In a small motor the rotor needs 0.2 mm of end play, though the housing's length varies from one motor to the next. This part sits on the shaft behind the rotor core and takes up that variation. Distances are forward from the rear bearing's thrust face.

- Shaft seat: 2.014 to 2.020 mm, full size from 0.65 forward.
- Thrust washer: loose, 0.25 mm thick, 4 mm outside, 2.1 mm bore, between this part and the bearing.
- Rotor core: rear face at 4.6. Allow at least 0.3 mm in front of this part for adjustment.
- A circuit board with a 4.0 mm hole goes on over this part afterwards, and lies at 2.0 to 2.8.
- Load: 50 N rearward while a pinion is pressed on; the setting must not move.
- The rotor's magnet is close, and its field must not be led away.
- 200,000 a year.

The end play is set by how far this spacer is pressed on, so it has to slide under a press and then stay. A plain ring with a tight bore does both and saves a range of shims.

C360 brass is non-magnetic and turns quickly from bar. The bore is 2.000–2.010 mm, 0.004 to 0.020 mm tight on the seat. At the loosest fit the pressure is about 65 MPa. Over 3.45 mm of contact and at a friction of 0.1, that holds about 140 N against the 50 N push.

The length follows from the room: 4.6 less 0.2 of play, 0.25 of washer and 0.4 for adjustment leaves 3.75 mm. The 3.2 mm outside diameter passes the board's hole with 0.4 mm all round and still gives the washer a flat ring to run on. Chamfers of 0.1 mm lead the bore onto the seat and keep burrs off the washer.

The model, in OpenSCAD:

```openscad
// Rear spacer, with its front end, toward the rotor core, at z = 0 and its rear end up.
//
// The depths below run from the motor's front face toward the rear; the rear bearing's thrust face lies at 17.0.

$fn = 96;

BODY_L = 19.0;
COVER_SHEET = 0.5;
FLANGE_H = 1.5;
STACK_AT = 4.6;
ROTOR_BORE = 2.0;
MAGNET_L = 8.0;
MAGNET_AHEAD = 0.2;  // magnet and rotor core start this far ahead of the stator's laminations, which start at STACK_AT
SPACER_D = 3.2;
SPACER_CHAMFER = 0.1;
SETTING_GAP = 0.4;  // room for the rear spacer to take up the tolerances of can, cover and bushes
WASHER_T = 0.25;
END_PLAY = 0.2;
REAR_THRUST = BODY_L - COVER_SHEET - FLANGE_H;
MAGNET_AT = STACK_AT - MAGNET_AHEAD;
REAR_SPACER_AT = MAGNET_AT + MAGNET_L + SETTING_GAP;
REAR_WASHER_AT = REAR_THRUST - END_PLAY - WASHER_T;
REAR_SPACER_L = REAR_WASHER_AT - REAR_SPACER_AT;

module spacer(outside, bore, length, edge) {
    rotate_extrude()
        polygon([
            [bore / 2 + edge, 0],
            [outside / 2 - edge, 0],
            [outside / 2, edge],
            [outside / 2, length - edge],
            [outside / 2 - edge, length],
            [bore / 2 + edge, length],
            [bore / 2, length - edge],
            [bore / 2, edge]
        ]);
}

spacer(outside = SPACER_D, bore = ROTOR_BORE, length = REAR_SPACER_L, edge = SPACER_CHAMFER);
```
